- Guides the motor leads of a robot's wrist where they cross its tilt axis. The leads form a bundle about 6.4 mm thick, laid in two turns round the axis; the wrist end must be held, so that tilting winds the coil instead of twisting it.
- It sits in a bush that turns with the wrist, ±140°. The bush's bore steps from 50 to 52 mm; that step is the datum, and the bush's mouth is 24 mm above it.
- A fixed, sloping cover closes the room, about 37 mm above the step near the axis.
- Below the step the leads go on into the wrist; the coil must not follow them.
- Loads: only the pull of the leads. Dry and closed, but every edge touches moving cable.

The spool is a post with a flange at its foot, turned in one piece from 6061 bar. The flange is 51.9 mm across and 3 mm thick; it rests on the bush's step and keeps the coil above it. Retaining compound in the 0.06 mm gap round its rim fixes it to the bush, so that the spool can neither turn nor lift.

The post is 26 mm across, which leaves 13 mm to the bush's wall. The 6.4 mm bundle can close on to the post or open out as the wrist tilts. At 34 mm above the step, the post stands 10 mm out of the bush, guides the upper turn and stays about 3 mm below the cover.

A scallop milled in the flange, down to 0.5 mm from the post, lets the leads through. Before it, two 3 mm holes in the post take a cable tie; the 20 mm bore leaves a 3 mm wall for the tie to loop through. Tumbling rounds the edges that the cables touch.

CAD program (CadQuery, mm):

```python
"""Cable spool. The coil is wound round its post and tied to it; its flange keeps the coil in the bush.
Z runs along the tilt axis, toward the bush's mouth; the bush's step is at z = 23."""

import math
import cadquery as cq

SPIGOT_PLAY = 0.12
LEAD_IN = 0.5
BUSH_BORE = 52
SPOOL_Y = (23, 26, 57)
SPOOL_POST = (26, 20)
COIL_Y = (53, 31)


def radial(radius, angle, centre=(0, 0)):
    return (centre[0] + radius * math.cos(math.radians(angle)), centre[1] + radius * math.sin(math.radians(angle)))


def ring(diameter, count, start=0, centre=(0, 0)):
    return [radial(diameter / 2, start + 360 * k / count, centre) for k in range(count)]


# flange, post and bore, with every standing edge chamfered
spool = (
    cq.Workplane("XY", origin=(0, 0, SPOOL_Y[0]))
    .circle((BUSH_BORE - SPIGOT_PLAY) / 2)
    .extrude(SPOOL_Y[1] - SPOOL_Y[0])
    .edges("%CIRCLE")
    .chamfer(LEAD_IN)
    .faces(">Z")
    .workplane()
    .circle(SPOOL_POST[0] / 2)
    .extrude(SPOOL_Y[2] - SPOOL_Y[1])
    .faces(">Z")
    .workplane()
    .hole(SPOOL_POST[1])
    .faces(">Z")
    .edges()
    .chamfer(LEAD_IN)
    .faces("<Z")
    .edges(cq.selectors.RadiusNthSelector(0))
    .chamfer(LEAD_IN)
)

# cable way
spool_way = (
    cq.Workplane("XY", origin=(0, 0, SPOOL_Y[0]))
    .pushPoints([radial(SPOOL_POST[0] / 2 + 25.5, -35)])
    .circle(50 / 2)
    .extrude(SPOOL_Y[1] - SPOOL_Y[0] + 1)
)

# cable tie holes, through one wall of the post
spool_tie_holes = (
    cq.Workplane("XZ", origin=(0, -SPOOL_POST[0] / 2, 0))
    .pushPoints(ring(6, 2, 90, (0, COIL_Y[1])))
    .circle(3 / 2)
    .extrude(-4)
)

result = spool.cut(spool_way).cut(spool_tie_holes)
```
